A toothed belt turns round an idler at the end of each of a machine's three belt axes. The idler runs on two ball bearings of 8 mm bore, whose outer faces lie 9 mm either side of its middle. It sits in a fork with cheeks from 9.9 to 12.5 mm above that middle and from 9.9 to 14.5 mm below it, both reamed to 8 mm.

Design the fixed shaft that carries the idler. A moving saddle passes 1 mm above the upper cheek and the fork stands on a flat bed, so nothing may protrude. The shaft must not creep out, yet a fitter has to be able to change the bearings. The belt pulls with 170 N on each side of the idler, 340 N in all. Yearly need: 450.

The shaft is turned from 303 stainless bar, which cuts cleanly and needs no plating that would alter the fit. At 7.98 mm it slides through bearings and cheeks by hand.

It runs from 14 mm below the idler's middle to 12.5 mm above, so it bears in both cheeks, ends flush at the top and stays 0.5 mm off the bed.

Between each bearing and its cheek there is only 0.9 mm. A 0.7 mm E-clip fits there, so two grooves 0.75 mm wide and 6 mm in diameter start exactly at the bearings' faces. The clips stop the shaft from moving either way and pull off sideways.

Each bearing passes on 170 N, about 5.7 mm from the middle of the thicker cheek, or 970 N mm. Even on the 6 mm groove section that is only 46 MPa. Chamfers of 0.3 mm lead the ends into the bores.

CAD program (FreeCAD, mm):

```python
"""Idler shaft."""

import FreeCAD as App
import Part
from FreeCAD import Vector

LEAD_IN = 0.3
UP = Vector(0, 0, 1)

PULLEY_W = 18
CLIP_T = 0.7


def disc(d, z0, z1):
    return Part.makeCylinder(d / 2, z1 - z0, Vector(0, 0, z0), UP)


IDLER_SHAFT_D, IDLER_SHAFT_Z, CLIP_GROOVE = 7.98, (-14, 12.5), (6, CLIP_T + 0.05)  # grooves for DIN 6799 6

shaft = disc(IDLER_SHAFT_D, *IDLER_SHAFT_Z)
shaft = shaft.makeChamfer(LEAD_IN, [e for e in shaft.Edges if isinstance(e.Curve, Part.Circle)])
for side in (-1, 1):
    z0, z1 = sorted((side * PULLEY_W / 2, side * (PULLEY_W / 2 + CLIP_GROOVE[1])))
    shaft = shaft.cut(disc(10, z0, z1).cut(disc(CLIP_GROOVE[0], z0, z1)))

result = shaft
Part.show(result)
```
